One part joins a delivery robot's two wheel carriers to its front caster, and all of them rock 6.5° each way about a crosswise axis. Take x from the centre line, y to the rear from that axis, z from the floor. The carriers' feet cover x = ±76 to ±112, y = −20 to 20, at z = 58. Each has four M6 threads, 20 × 22 mm apart, and two 4 mm pin holes at y = ±14. The caster's 100 × 56 mm top plate lies at z = 70, centred at y = −110, with holes 84 × 40 mm apart. It pushes up with 310 N in hard braking, 18 mm behind its centre. Rubber stops overhead are at x = ±44, y = 78. Axle caps at x = ±76 to ±112, y = 22 to 66, must drop out downward. The floor plate, at z = 70 to 76, has a slot for the part to rise into: 68 mm wide from y = −52 forward, 108 mm wide from y = −71 forward, and open at the front. 200 a year.

The feet bolt down onto this part and the caster hangs below it, so its upper face is at 58 mm at one end and its lower face at 70 mm at the other. One 6 mm steel plate does it, laser cut and bent twice at 30° to rise 18 mm. The pin holes and the caster's M5 threads are made after bending, so errors in the bends do not move them.

A 60 mm neck runs forward, 4 mm clear of the slot on each side. In hard braking it sees 310 N × 52 mm = 16 N m, and 16,100 / 360 = 45 MPa, about a fifth of yield. That leaves room for twist and jolts.

Under the carriers the plate widens to 224 mm. Pins set the carriers square, and M6 screws in 6.6 mm holes clamp them. Two tails reach back to the rubber stops. They slant inward past the axle caps, so a motor can be lowered without taking the rocker apart.

The part in FreeCAD (millimetres):

```python
"""Rocker plate. The rocking axis is at y = -68 here; x runs from the centre line and z from the floor."""

import math
import FreeCAD as App
import Part
from FreeCAD import Vector

BASE_Z = 70
BASE_T = 6
CLEAR = {3: 3.4, 4: 4.5, 5: 5.5, 6: 6.6}
WHEEL_X = 161
WHEEL_Y = -24
ROCKER_Z, ROCKER_NECK, CRANK_Y, CRANK_ANGLE, ROCKER_TAIL = 52, 60, -114, 30, (44, 10)
CARRIER_X = 94
CARRIER_W = 36
CARRIER_Y = (-88, 32)
FOOT_REAR = -48
CARRIER_TOP = 110
FOOT_PITCH = (20, 22)
FOOT_PIN_PITCH = 28
CASTERS = {"left": (130, 156), "right": (-130, 156), "front": (0, -178)}
CASTER_TOP = (100, 56, 6)
CASTER_PITCH = (84, 40)
PIN_D = 4
Z = Vector(0, 0, 1)


def holes(points, d):
    return [Part.makeCylinder(d / 2, CARRIER_TOP, Vector(x, y, 0), Z) for x, y in points]


def grid(centre, pitch):
    """The corners of a rectangular hole pattern; a pitch of 0 gives a pair."""
    return sorted({(centre[0] + i * pitch[0] / 2, centre[1] + j * pitch[1] / 2) for i in (-1, 1) for j in (-1, 1)})


def rounded(corners):
    """A flat face from its corners, each a point and its radius; a radius of 0 leaves the corner sharp."""
    bends = []
    for i, (p, r) in enumerate(corners):
        before = (corners[i - 1][0] - p).normalize()
        after = (corners[(i + 1) % len(corners)][0] - p).normalize()
        half = before.getAngle(after) / 2
        reach = r / math.tan(half)
        middle = p + (before + after).normalize() * (r / math.sin(half) - r)
        bends.append((p + before * reach, middle, p + after * reach))
    edges = []
    for i, (start, middle, end) in enumerate(bends):
        edges.append(Part.LineSegment(bends[i - 1][2], start).toShape())
        if corners[i][1] > 0:
            edges.append(Part.Arc(start, middle, end).toShape())
    return Part.Face(Part.Wire(edges))


def folded(low, high):
    """The edge of the bent sheet, from the heights of its underside."""
    miter = BASE_T / 2 * math.tan(math.radians(CRANK_ANGLE / 2))
    inside, outside = BASE_T, 2 * BASE_T
    return rounded([
        (Vector(0, 50, low), 0),
        (Vector(0, CRANK_Y - miter, low), outside),
        (Vector(0, CRANK_Y - CRANK_RUN - miter, high), inside),
        (Vector(0, -220, high), 0),
        (Vector(0, -220, high + BASE_T), 0),
        (Vector(0, CRANK_Y - CRANK_RUN + miter, high + BASE_T), outside),
        (Vector(0, CRANK_Y + miter, low + BASE_T), inside),
        (Vector(0, 50, low + BASE_T), 0),
    ])


FOOT_Y = (CARRIER_Y[0] + FOOT_REAR) / 2
CRANK_RUN = (BASE_Z - ROCKER_Z) / math.tan(math.radians(CRANK_ANGLE))


def foot_screws(*across):
    return [p for x in across for p in grid((x, FOOT_Y), FOOT_PITCH)]


def foot_pins(*across):
    return [p for x in across for p in grid((x, FOOT_Y), (0, FOOT_PIN_PITCH))]


def rocker_outline():
    """A beam under the carriers, a neck to the caster's pad and two tails for the stops."""
    (tail_x, tail_y), caster_y = ROCKER_TAIL, CASTERS["front"][1]
    neck, inner, outer = ROCKER_NECK / 2, CARRIER_X - CARRIER_W / 2 - 4, CARRIER_X + CARRIER_W / 2
    pad_x, pad_y, pad_r = CASTER_TOP[0] / 2, CASTER_TOP[1] / 2, CASTER_TOP[2]
    half = [(pad_x, caster_y - pad_y, pad_r), (pad_x, caster_y + pad_y, pad_r), (neck, caster_y + pad_y, 4),
            (neck, CRANK_Y + 6, 4), (outer, CARRIER_Y[0], 4), (outer, FOOT_REAR, 4), (inner, FOOT_REAR, 4),
            (tail_x + 8, tail_y, 4), (tail_x - 8, tail_y, 4), (neck + 4, WHEEL_Y, 4)]
    corners = half + [(-x, y, r) for x, y, r in half[::-1]]
    return rounded([(Vector(x, y, 0), r) for x, y, r in corners])


sheet = folded(ROCKER_Z, BASE_Z).translated(Vector(-WHEEL_X, 0, 0)).extrude(Vector(2 * WHEEL_X, 0, 0))
part = sheet.common(rocker_outline().extrude(Z * CARRIER_TOP))
result = part.cut(
    holes(foot_screws(-CARRIER_X, CARRIER_X), CLEAR[6])
    + holes(foot_pins(-CARRIER_X, CARRIER_X), PIN_D)
    + holes(grid(CASTERS["front"], CASTER_PITCH), 5)
)
Part.show(result)
```
